A round floor robot feels furniture with a sliding front shell. Millimetres from the robot's centre and the floor; nose at -y.
- Continue the body's drum: radius 160 at z 13, 159.4 at z 77.5. The fixed shell behind starts on a slant, y 35 at z 13 to y 8 at z 72.5.
- Slide back 3.5.
- Clear the floor pan (top z 13; ahead of y -49 its rim, outside radius 153.5, rises to z 15.7, but for lanes cut through it at x ±45.9 to ±69 and ±115.6 to ±123.6) and the deck (radius 153.5, top z 74.5, notched at the guides' x).
- At full travel, clear the top panel (radius 148, z 74.5 to 76.5) and the post that backs the nose in a hard knock (front at y -154.3, x -5 to 5, up to z 22.5).
- Sit on four sliding guides, tops at z 13.3, bored 2.5, at (±49.9, -137.2) and (±119.6, -83.7).
- Meet 6 mm coil springs, bore 5.2, at (±49.9, -133.2, 16) and switch levers at (±57, -133.1, 15.9).
- Frame a 77 x 39 sensor bezel at the nose, z 48.5, and grip a 9 x 23 sensor at y -87, z 47.5, on the -x flank.
- Take 30 N at the nose, z 18.5.
- 100,000 a year.

The part is a large, thin half drum that gets knocked daily, so it is moulded in ABS with a 2 mm wall. Slides form the sensor openings.

Its ends follow the fixed shell's slant with a 6 mm gap, which leaves 2.5 at full travel. The foot lies at z 16 over the pan's raised nose and comes down to 13.3 at the flanks. At the top a lip reaches in to radius 152.5, 0.3 above the deck, and hides the gap there.

A rubbing strip stands 2 proud from z 16 to 22.5, so the 30 N lands on thicker material. Four lugs, 7 x 8, stand on the guides and take 2.2 mm screws from below. A rib ties each lug to the skin and runs up to the lip.

From the front lugs a tongue, 3 x 2.6, enters each spring, and a flat finger reaches out to x 68.5 to press the switch lever. The side sensor's hole is 0.04 tight all round and grips it.

The part in CadQuery (millimetres):

```python
"""Bumper."""

import math
import cadquery as cq

WALL = 2
DRAFT = 0.6
SMALL_PILOT = 1.75
TIGHT = 0.04  # a pressed moulding's interference on each side
SIDES = (1, -1)  # the robot's left and right
BODY_R = 160
TRAY = 13
DECK = 72.5
RIM = 77.5
RIM_R, LIP_R, LIP_Z, LIP_UNDER = 156, 152.5, 75.6, 74.8  # the rim slopes in from RIM_R to its lip
LEAN = 0.6  # the flank's draft from foot to rim
SPLIT_TOP = 2
SPLIT_FOOT = 29
NOSE = 16
BUMPER_FOOT = 13.3
SKIRT_Y = (-45, -20)
RUB_R, RUB_TOP, RUB_SLOPE, RUB_END, RUB_END_R = 162, 22.5, 3, 8, 10
LUG_R = 146
LUG_ANGLES = (20, 55)
LUG = 8
LUG_TOP = 21
BUMP_SWITCH = (63, -122.4)
EYE_W, EYE_H, EYE_R, EYE_Z = 77, 39, 6, 48.5  # the front recess
PANE_R = 155
WALL_EYE_Y, WALL_EYE_W, WALL_EYE_H = -87, 9, 23
LUGS = [(side * LUG_R * math.sin(math.radians(angle)), -LUG_R * math.cos(math.radians(angle))) for angle in LUG_ANGLES for side in SIDES]


def spun(*profile):
    """A profile of (radius, height) corners, revolved about z."""
    return cq.Workplane("XZ").polyline(profile).close().revolve(360, (0, 0, 0), (0, 1, 0))


def across(*profile):
    """A profile of (y, height) corners, extruded over the whole width."""
    return cq.Workplane("YZ").polyline(profile).close().extrude(far, both=True)


far = 2 * BODY_R
top = BODY_R - LEAN

# flank and raised rim
bumper = spun(
    (BODY_R - WALL, NOSE),
    (BODY_R, NOSE),
    (top, RIM - 0.8),
    (top - 0.8, RIM),
    (RIM_R, RIM),
    (LIP_R, LIP_Z),
    (LIP_R, LIP_UNDER),
    (top - WALL, LIP_UNDER),
)

rubbing = spun((BODY_R - 1, NOSE), (RUB_R, NOSE), (RUB_R - 0.1, RUB_TOP), (BODY_R - 1, RUB_TOP + 1.5 * RUB_SLOPE))
rubbing_end = (
    across((-far, TRAY), (RUB_END + 0.3, TRAY), (RUB_END, RUB_TOP + 2 * RUB_SLOPE), (-far, RUB_TOP + 2 * RUB_SLOPE))
    .edges("|X").edges(">Z").edges(">Y")
    .fillet(RUB_END_R)
)
bumper = bumper.union(rubbing.intersect(rubbing_end))

skirt = spun((BODY_R - WALL, BUMPER_FOOT), (BODY_R, BUMPER_FOOT), (BODY_R, NOSE), (BODY_R - WALL, NOSE))
bumper = bumper.union(skirt.intersect(across((SKIRT_Y[0], NOSE), (SKIRT_Y[1], BUMPER_FOOT), (far, BUMPER_FOOT), (far, NOSE))))

# all that lies ahead of the slanted split between bumper and shell
bumper = bumper.intersect(across((-far, TRAY), (SPLIT_FOOT, TRAY), (SPLIT_TOP, DECK), (SPLIT_TOP, RIM + 30), (-far, RIM + 30)))

# ribs, and lugs that stand on the sliding guides
flank = spun((0, TRAY), (BODY_R - 1, TRAY), (BODY_R - 1 - LEAN, RIM), (0, RIM))
# the room that the bumper's lip leaves open from above
inside_lip = spun((0, NOSE), (LIP_R - 0.6, NOSE), (LIP_R, LIP_UNDER), (0, LIP_UNDER))
for x, y in LUGS:
    middle = (y - BODY_R) / 2
    rib = cq.Workplane("XY", origin=(x, middle, LIP_UNDER)).rect(2.4, y + BODY_R).extrude(NOSE - LIP_UNDER, taper=0.55)
    bumper = bumper.union(rib.intersect(flank).cut(inside_lip))
    low_rib = cq.Workplane("XY", origin=(x, middle, NOSE)).rect(2.6, y + BODY_R).extrude(LUG_TOP + WALL - NOSE, taper=DRAFT)
    bumper = bumper.union(low_rib.intersect(inside_lip))

lug = cq.Sketch().rect(LUG - 1, LUG).vertices().fillet(1)
lugs = cq.Workplane("XY", origin=(0, 0, NOSE)).pushPoints(LUGS).placeSketch(lug)
bumper = bumper.union(lugs.extrude(LUG_TOP + WALL - NOSE, combine=False, taper=DRAFT))
bumper = bumper.union(lugs.extrude(BUMPER_FOOT - NOSE, combine=False))

# holes for thread-forming screws, each with a lead-in
pilot = spun(
    (0, BUMPER_FOOT),
    (SMALL_PILOT / 2 + 0.3, BUMPER_FOOT),
    (SMALL_PILOT / 2 + 0.04, BUMPER_FOOT + 0.4),
    (SMALL_PILOT / 2 + 0.04 - (LUG_TOP - BUMPER_FOOT) * 0.01, LUG_TOP),
    (0, LUG_TOP),
)
for x, y in LUGS:
    bumper = bumper.cut(pilot.translate((x, y, 0)))

# a tongue for each spring and a finger for each switch
x, y = LUGS[0][0], LUGS[0][1] + LUG / 2
bumper = bumper.union(
    cq.Workplane("XY", origin=(0, 0, TRAY + 1.7))
    .pushPoints([(side * x, y + 2) for side in SIDES])
    .rect(3, 6)
    .extrude(2.6)
)
x0, x1 = x + (LUG - 3) / 2, BUMP_SWITCH[0] + 5.5
for z in (BUMPER_FOOT, LUG_TOP - 2):
    bumper = bumper.union(
        cq.Workplane("XY", origin=(0, 0, NOSE))
        .pushPoints([(side * (x0 + x1) / 2, y - WALL / 2) for side in SIDES])
        .rect(x1 - x0, WALL)
        .extrude(z - NOSE, taper=DRAFT)
    )

eye = (
    cq.Workplane("XZ", origin=(0, -(PANE_R - 5), EYE_Z))
    .rect(EYE_W + 0.2, EYE_H + 0.2)
    .extrude(BODY_R - PANE_R + 10)
    .edges("|Y")
    .fillet(EYE_R + 0.1)
)
wall_eye = (
    cq.Workplane("YZ", origin=(-BODY_R, WALL_EYE_Y, EYE_Z - 1))
    .slot2D(WALL_EYE_H - 2 * TIGHT, WALL_EYE_W - 2 * TIGHT, 90)
    .extrude(BODY_R - 125)
)
bumper = bumper.cut(eye).cut(wall_eye)

result = bumper
```
